- Carries a rotor motor and its speed controller on the end of a drone's arm.
- Datum: the motor's axis. x runs outward along the arm, y across it.
- Arm: carbon tube, 50 mm outside, ending at x = -24. It comes drilled along y at x = -70 for an M5 bolt through its axis.
- Motor foot: flat, 100 mm across, with M5 threads at (±28, ±34) and holes for 4 mm dowels at (-38, ±25.5).
- Controller: flat base from x = -146 to -84, with M4 threads at x = -136 and -94, y = ±34. Its leads come up out of the tube at x = -115 through a flanged bush, 24 mm in diameter.
- Below: a fitting with M4 screws at x = -42 and 31, y = ±6. A lead passes down at x = -14 and a hose at x = 17, in 16 mm holes.
- Foam guards screw to both sides at x = -118 and 14, 20 mm above the tube's axis.
- Load: 465 N upward and 30 N m about the motor's axis.
- 1,600 a year, outdoors.

Everything here sits along one tube, so a constant section does nearly all the work. I extrude it in 6061-T6, saw it to 184 mm, then bore and drill it in a jig; 1,600 a year justifies the die. It is anodised last, since bare aluminium corrodes against carbon outdoors.

The section is a 50.1 mm sleeve under an 80 mm wide platform. Straight from the die, that bore could miss by a few tenths of a millimetre, and the tube has only 0.1 mm of play. So the die leaves the bore at 49 mm, and it is machined to 50.1 mm before the slit is sawn. Hollow cells beside the bore save weight and leave 5 mm side walls, thick enough for the guards' M4 threads.

Carbon should be gripped evenly, so a 2 mm slit runs along the underside and three M5 screws draw its lugs together. The tube is held over 122 mm. Thrust acts 85 mm from the middle of that grip, which gives 40 N m. The motor's 30 N m acts at right angles to that, so the grip carries 50 N m in all. An M5 cross bolt backs up the clamp, and a 4 mm dowel stops the tube at x = -24.

A recess 28 mm wide and 2 mm deep takes the lead bush's flange, which the controller then traps. The lugs also carry the threads for the fitting below.

The part in CadQuery (millimetres):

```python
"""Motor mount. An extruded split sleeve with a platform for motor and controller."""

import cadquery as cq

SIDES = (1, -1)  # left, right
CLEAR = {3: 3.4, 4: 4.5, 5: 5.5, 6: 6.6, 8: 9}
ARM_LENGTH = 822
TUBE_D = 50
TUBE_TO = ARM_LENGTH - 24
MOUNT_FROM, MOUNT_TO, MOUNT_TOP, MOUNT_UNDER, MOUNT_HALF, MOUNT_SIDE, MOUNT_LUG = -146, 38, 31, -38, 40, 28, 11
MOUNT_CLAMPS, MOUNT_CLAMP_Z, MOUNT_BOLT_X, LEAD_HOLE_X, LEAD_HOLE_D = (-134, -98, -62), -32, -70, -115, 24
LOOM_CLAMP_FLANGE = (28, 2)
MOTOR_SCREWS = [(x, y) for x in (-28, 28) for y in (-34, 34)]
MOTOR_DOWELS, TUBE_STOP = [(-38, k * 25.5) for k in SIDES], (TUBE_TO - ARM_LENGTH + 2, 0)
ESC_SCREWS = [(x, y) for x in (-136, -94) for y in (-34, 34)]
SHOE_SCREWS = [(x, y) for x in (-42, 31) for y in (-6, 6)]
GUARD_SCREWS = [(-118, 20), (14, 20)]
STALK_X = -14
FEED_R = 31


def both(half):
    """An outline from its +y half."""
    return [*half, *[(-c[0], *c[1:]) for c in half[::-1]]]


def bar(corners):
    """A bar as long as the mount, through corners (y, z) or (y, z, radius)."""
    length = MOUNT_TO - MOUNT_FROM
    prism = cq.Workplane("YZ", origin=(MOUNT_FROM, 0, 0)).polyline([c[:2] for c in corners]).close().extrude(length)
    for y, z, *radius in corners:
        if radius:
            middle = (MOUNT_FROM + length / 2, y, z)
            prism = prism.edges(cq.selectors.NearestToPointSelector(middle)).fillet(radius[0])
    return prism


MOUNT_R = TUBE_D / 2 + 0.05
MOUNT_SLIT, MOUNT_LEAD_IN = 2, 0.8
MOUNT_RIM = [(MOUNT_LUG, MOUNT_UNDER), (MOUNT_LUG, -25.3, 1), (MOUNT_SIDE, -16, 24), (MOUNT_SIDE, MOUNT_TOP - 4, 1), (MOUNT_HALF, MOUNT_TOP - 4),
             (MOUNT_HALF, MOUNT_TOP)]
MOUNT_WALL = 5
MOUNT_VOID = [(MOUNT_SIDE - MOUNT_WALL, 16, 0.5), (MOUNT_SIDE - MOUNT_WALL, MOUNT_TOP - 3.5, 1.5), (10, MOUNT_TOP - 3.5, 0.5), (18, 22, 15)]

mount = bar(both(MOUNT_RIM))
for k in SIDES:
    mount = mount.cut(bar([(k * y, z, r) for y, z, r in MOUNT_VOID]))

# bored to size before the slit is sawn
start, along = cq.Vector(MOUNT_FROM, 0, 0), cq.Vector(1, 0, 0)
mount = mount.cut(cq.Workplane(obj=cq.Solid.makeCylinder(MOUNT_R, MOUNT_TO - MOUNT_FROM, start, along)))
mount = mount.cut(
    cq.Workplane("XY", origin=(MOUNT_FROM, 0, MOUNT_UNDER))
    .box(MOUNT_TO - MOUNT_FROM, MOUNT_SLIT, -MOUNT_UNDER, centered=(False, True, False))
)
lead_in = cq.Solid.makeCone(MOUNT_R + MOUNT_LEAD_IN, MOUNT_R - MOUNT_LEAD_IN, 2 * MOUNT_LEAD_IN, start, along)
mount = mount.cut(cq.Workplane(obj=lead_in))


def drill(plane, origin, points, d, depth):
    """Cuts holes from a plane; threads are plain at their major diameter."""
    return mount.cut(cq.Workplane(plane, origin=origin).pushPoints(points).circle(d / 2).extrude(depth))


# Platform
top = (0, 0, MOUNT_TOP)
mount = drill("XY", top, [(LEAD_HOLE_X, 0)], LOOM_CLAMP_FLANGE[0], -LOOM_CLAMP_FLANGE[1])
mount = drill("XY", top, MOTOR_SCREWS, CLEAR[5], -4.5)
mount = drill("XY", top, ESC_SCREWS, CLEAR[4], -4.5)

# Clamp screws: clear on the left, tapped on the right
clamps = [(x, MOUNT_CLAMP_Z) for x in MOUNT_CLAMPS]
mount = drill("XZ", (0, MOUNT_LUG, 0), clamps, CLEAR[5], MOUNT_LUG - 0.5)
mount = drill("XZ", (0, -MOUNT_LUG, 0), clamps, 5, -(MOUNT_LUG - 0.5))

# Side walls
for k in SIDES:
    mount = drill("XZ", (0, k * MOUNT_SIDE, 0), [(MOUNT_BOLT_X, 0)], CLEAR[5], k * 4.5)
    mount = drill("XZ", (0, k * MOUNT_SIDE, 0), GUARD_SCREWS, 4, k * (MOUNT_WALL + 0.5))

# Underside
under = (0, 0, MOUNT_UNDER)
mount = drill("XY", under, SHOE_SCREWS, 4, 15.5)
mount = drill("XY", under, [(STALK_X, 0), (STALK_X + FEED_R, 0)], 16, 15.5)

# Dowels, tube stop and lead hole
mount = drill("XY", top, MOTOR_DOWELS, 4, -5)
mount = drill("XY", top, [TUBE_STOP], 3.98, -7.5)
mount = drill("XY", top, [(LEAD_HOLE_X, 0)], LEAD_HOLE_D, -10.5)

result = mount
```
